Push-pull rod for a robot arm's forearm. One end is pinned to a motor-driven crank, the other to the forearm's tail; the pins are parallel and 195 mm apart.

Crank and tail lie on opposite sides of the rod, and their faces are 8.5 mm apart. Each has an M3 pin with a stand-off, 3 mm high and up to 6.4 mm wide, for the inner ring of a bearing. The arm's flat back comes as near as 12.1 mm to the line between the pins. Each pin swings through about 100° and must run without play, since any slack shows at the tool.

If the motor stalls near the end of its travel, the rod takes 102 N, push or pull. In daily work it is under 30 N. Clean indoor air. Build rate: 200 a year.

Play is the first concern, so each eye holds a 633 ball bearing (3 x 13 x 5) in a seat reamed to 12.97 mm. The rod is printed flat in PETG, 0.1 mm full for the reaming, with its layers along the pull.

Of the 8.5 mm between the faces the rod takes 7.5, leaving 0.5 on either side. The seats open to opposite sides. Each keeps its lip, with a 10.4 mm opening, toward the part it is pinned to, so the rod is caught between that part and the bearing.

The eyes are octagons 21.5 mm across flats: 4.3 mm of wall round the bearing, and 1.3 mm clear of the arm's back.

Between them the bar is 12 x 7.5 mm. Pushed, it could buckle toward its thin side at π² x 2000 x 371 / 195² = 193 N if solid, against 102 N. At 60% infill the margin is less, so this wants a test.

The part in build123d (millimetres):

```python
"""Drive rod."""

from build123d import *

LINK = 195  # upper arm, forearm and all three rods, pin to pin
REAMER_SHORT = 0.5  # a reamer stops so far short of the drill
ROD_BEARING = (3, 13, 5, 6.2, 10.4)  # 633
ROD_SEAT = ROD_BEARING[1] - 0.03  # reamed
ROD_T = 7.5
ROD_EYE = 21.5
DRIVE_ROD_W = 12


def facing(point, way):
    return Location(Plane(origin=point, z_dir=way))


def block(xs, ys, zs, mode=Mode.ADD):
    with Locations((sum(xs) / 2, sum(ys) / 2, sum(zs) / 2)):
        Box(abs(xs[1] - xs[0]), abs(ys[1] - ys[0]), abs(zs[1] - zs[0]), mode=mode)


def peg(start, way, length, d, end_d=None, mode=Mode.ADD):
    """A cylinder or cone from start along way."""
    with Locations(facing(start, way)):
        if end_d:
            Cone(d / 2, end_d / 2, length, align=(Align.CENTER, Align.CENTER, Align.MIN), mode=mode)
        else:
            Cylinder(d / 2, length, align=(Align.CENTER, Align.CENTER, Align.MIN), mode=mode)


def bore(mouth, way, depth, d, lead=0, both=False):
    """A hole from its mouth along way, with a lead-in there, or at both ends."""
    peg(mouth, way, depth, d, mode=Mode.SUBTRACT)
    if lead:
        peg(mouth, way, lead, d + 2 * lead, d, mode=Mode.SUBTRACT)
    if both:
        peg(Vector(mouth) + Vector(way) * depth, -Vector(way), lead, d + 2 * lead, d, mode=Mode.SUBTRACT)


def rim_edges(part, axis):
    """The outer edges of a plate's two faces."""
    faces = part.faces().sort_by(axis)
    return faces[0].outer_wire().edges() + faces[-1].outer_wire().edges()


UP = (0, 0, 1)
DOWN = (0, 0, -1)
DRIVE_ROD_SEATS = [((0, 0, ROD_T), DOWN), ((-LINK, 0, 0), UP)]  # forearm and crank lie on opposite sides of it


def rod_eye(turn):
    """An octagonal eye on z = 0."""
    with BuildPart() as eye:
        with BuildSketch():
            RegularPolygon(ROD_EYE / 2, 8, major_radius=False, rotation=22.5 + turn)
        extrude(amount=ROD_T)
        chamfer(rim_edges(eye, Axis.Z), 0.6)
    return eye.part


def rod_seat(mouth, way):
    """For a 633 bearing, pressed in flush; the lip lies toward the link, so that the rod is caught between link and bearing."""
    _, outside, width, _, ring_face = ROD_BEARING
    drilled, depth = outside - 0.2, width + REAMER_SHORT  # the bearing stops where the reamer did
    bore(mouth, way, width, ROD_SEAT, 0.3)
    bore(mouth, way, depth, drilled)
    peg(Vector(mouth) + Vector(way) * depth, way, (drilled - ring_face) / 2, drilled, ring_face, Mode.SUBTRACT)
    bore(mouth, way, ROD_T, ring_face)


with BuildPart() as rod:
    block((-LINK, 0), (-DRIVE_ROD_W / 2, DRIVE_ROD_W / 2), (0, ROD_T))
    chamfer(rod.edges().filter_by(Axis.X).group_by(Axis.Z)[0], 1.5)
    fillet(rod.edges().filter_by(Axis.X).group_by(Axis.Z)[-1], 2.5)
    with Locations((0, 0), (-LINK, 0)):
        add(rod_eye(0))
    for mouth, way in DRIVE_ROD_SEATS:
        rod_seat(mouth, way)

result = rod.part
```
